- Axle of one planet in a reducer's carrier.
- Datum: the carrier's rear face; depths run forward.
- Hole: 7.2 H6, blind, 29.2 deep. Rear wall 0 to 7.65, open window to 22.85, front wall beyond.
- The hole lies 1.1 mm under a bearing journal, which must not swell.
- Twelve needles, 2.5 x 13.8, roll directly on the pin in the window.
- Behind the carrier lies a 1 mm shim, then a flat retainer. The shim has an 8 mm wide notch at each pin, whose floor is 2.55 mm from the pin's axis, toward the main axis.
- Load: 1,300 N rated, 3,900 N in a stop, always across the pin.
- It must not turn or creep, and a fitter must be able to draw it out rearward.
- 4,500 a year, greased.

Needles rolling on the pin make it a bearing race, so it is 100Cr6: turned from bright bar, induction hardened and ground centreless.

A press fit is ruled out by the thin wall over the hole. The pin is graded to a push fit, and its shape does the locking. It is 30 mm long and stands 0.8 mm out of the hole, which leaves 0.2 mm to the retainer. A flat 2.4 mm from the axis and 1 mm long lies in the shim's notch with 0.15 mm of room, so the pin can neither turn nor come out.

An M3 thread takes a puller. Its 2.5 mm core hole runs right through, so air escapes from the blind hole as the pin goes in. It costs little strength: with supports at mid-wall, a stop bends the pin to about 400 MPa. The front end tapers to 5.8 mm over 1.5 mm to find the far wall.

The part in CadQuery (millimetres):

```python
"""Planet pin. z = 0 is its rear end, 0.8 mm behind the carrier's rear face; +z runs forward, into the hole."""

import cadquery as cq

EDGE = 0.3  # broken edge
PITCH = {3: 0.5, 4: 0.7, 5: 0.8, 8: 1.25}  # ISO metric coarse
MOUTH = 0.2  # chamfer at the mouth of a hole
PIN_D, PIN_L = 7.2, 30  # graded to its hole for a push fit with neither play nor press, which would swell the journals
PIN_TAPER_L, PIN_TIP_D = 1.5, 5.8  # lead-in
PIN_FLAT = 2.4
PIN_FLAT_L = 1
PULL_THREAD, PULL_THREAD_L = 3, 6  # draws the pin out; its core hole runs through and vents the blind hole
PIN_OUTSIDE = [
    (PIN_TIP_D / 2, PIN_L),
    (PIN_D / 2, PIN_L - PIN_TAPER_L),
    (PIN_D / 2, EDGE),
    (PIN_D / 2 - EDGE, 0),
]


def tap_drill(thread):
    return thread - PITCH[thread]


pin = (
    cq.Workplane("XZ")
    .polyline([(0, PIN_L)] + PIN_OUTSIDE + [(0, 0)])
    .close()
    .revolve(360, (0, 0, 0), (0, 1, 0))
    .faces(">Z")
    .workplane(origin=(0, 0, PIN_L))
    .cskHole(tap_drill(PULL_THREAD), tap_drill(PULL_THREAD) + 2 * MOUTH, 90)
    .faces("<Z")
    .workplane(origin=(0, 0, 0))
    .hole(PULL_THREAD, PULL_THREAD_L)
    .faces("<Z")
    .edges(cq.selectors.RadiusNthSelector(0))
    .chamfer(MOUTH)
)

flat = (
    cq.Workplane("XY")
    .box(PIN_D, PIN_D, PIN_FLAT_L, centered=(False, True, False))
    .translate((-PIN_FLAT - PIN_D, 0, 0))
)

result = pin.cut(flat)
```
